This part carries a sprinkler's turning head and brings the water up into it. Datum: the upward seal face at its lower end, z = 0.

On that face lies a stack of washers, 18 mm outside, 13 mm bore, 3.5 mm high. Above them a fixed sleeve runs from z = 3.5 to 38, its bore tapering from 12.93 to 12.20 mm. The head's acetal body has a plain 11.5 mm socket from z = 41.5 to 47.5, with an 8 mm waterway beyond. The joint there must seal and never come loose. Below the face, the riser is open to 18.6 mm diameter for 14 mm.

It passes 1.2 m³/h, stands 10 bar, and is lifted with about 130 N at that pressure. A knock can put 100 N sideways on the head at z = 116. Sandy water is the only lubricant. We build 300,000 heads a year.

Acetal runs in water without grease and welds to an acetal body, so the joint can be a spin weld that seals and locks at once. A 15 mm hexagon under the flange takes the drive. The end is 0.23 to 0.33 mm larger than the socket, and an 11.3 mm pilot, 1 mm long, centres it first.

I mould it along its axis, so that no seam crosses the seal face or the journal. That asks for draft: the journal tapers 0.6° from 12.7 mm, with 0.3 mm of play in the sleeve. The bore tapers alike, from 8 to 7.0 mm, which keeps the wall at 2.35 mm. At the narrow end the water runs at about 9 m/s.

The knock bends it most at the sleeve's top: 100 N × 78 mm / 143 mm³ = 55 MPa, against about 65 MPa. That is thin and needs a test.

The 17.6 mm flange leaves 0.5 mm all round in the riser.

The model, in FreeCAD:

```python
"""Spindle. Here z = 0 is the hexagon's lower end; the seal face, the brief's datum, is at z = 8."""

from math import radians, tan
import FreeCAD as App
import Part
from FreeCAD import Vector

DRAFT, LEAST_DRAFT = 1, 0.6
CLOSE_PLAY = 0.2
SEAL_T = 1
WEAR_T = 1.5
HEAD_AF, HEAD_H, HEAD_CHAMFER, FLANGE_D, FLANGE_T = 15, 6.5, 2, 17.6, 1.5
JOURNAL_D = 12.7  # at the flange; it tapers like the sleeve's bore
INLET_D, WATERWAY_D = 10, 8
WELD_L = 6  # a shear joint, 0.3 tight, spin-welded into the body by the hexagon: it seals and can't work loose
PILOT_L = 1  # centres the tip before the weld, and traps its flash
SLEEVE_L = 34.5
LIFT_FITTED = 5.5
COLLAR_LID = 1.5
SOCKET_L = 5
SOCKET_BORE = 11.5
STACK_Z = HEAD_H + FLANGE_T
SLEEVE_Z = STACK_Z + 2 * SEAL_T + WEAR_T
LIFT_Z = SLEEVE_Z + SLEEVE_L + WEAR_T
BODY_Z = LIFT_Z + LIFT_FITTED + COLLAR_LID
TIP_Z = BODY_Z - SOCKET_L + WELD_L


def slope(angle):
    return tan(radians(angle))


def turned(*outline):
    """A solid of revolution about z from (radius, z) corners."""
    points = [Vector(r, 0, z) for r, z in outline]
    face = Part.Face(Part.makePolygon(points + points[:1]))
    return face.revolve(Vector(0, 0, 0), Vector(0, 0, 1), 360)


def journal_r(z):
    """The spindle's radius at a height."""
    return JOURNAL_D / 2 - (z - STACK_Z) * slope(LEAST_DRAFT)


outlet, corner, pilot = WATERWAY_D / 2 - (TIP_Z - STACK_Z) * slope(LEAST_DRAFT), FLANGE_D / 2, (SOCKET_BORE - CLOSE_PLAY) / 2
melt = TIP_Z - PILOT_L

# One pair of the hexagon's flats, narrowing downwards
top_y = HEAD_AF / 2
low_y = top_y - HEAD_H * slope(DRAFT)
section = Part.makePolygon([
    Vector(-FLANGE_D, -low_y, 0),
    Vector(-FLANGE_D, low_y, 0),
    Vector(-FLANGE_D, top_y, HEAD_H),
    Vector(-FLANGE_D, -top_y, HEAD_H),
    Vector(-FLANGE_D, -low_y, 0),
])
flats = Part.Face(section).extrude(Vector(2 * FLANGE_D, 0, 0))

head = turned((0, 0), (corner - HEAD_CHAMFER, 0), (corner, HEAD_CHAMFER), (corner, HEAD_H), (0, HEAD_H))
for angle in (0, 60, 120):
    head = head.common(flats.rotated(Vector(0, 0, 0), Vector(0, 0, 1), angle))

shaft = turned((0, HEAD_H), (corner, HEAD_H), (corner, STACK_Z), (JOURNAL_D / 2, STACK_Z), (journal_r(melt - 0.2), melt - 0.2),
               (pilot, melt), (pilot, TIP_Z), (0, TIP_Z))
waterway = turned((0, 0), (INLET_D / 2, 0), (WATERWAY_D / 2, STACK_Z), (outlet, TIP_Z), (0, TIP_Z))
spindle = head.fuse(shaft).cut(waterway).removeSplitter()

result = spindle
Part.show(result)
```
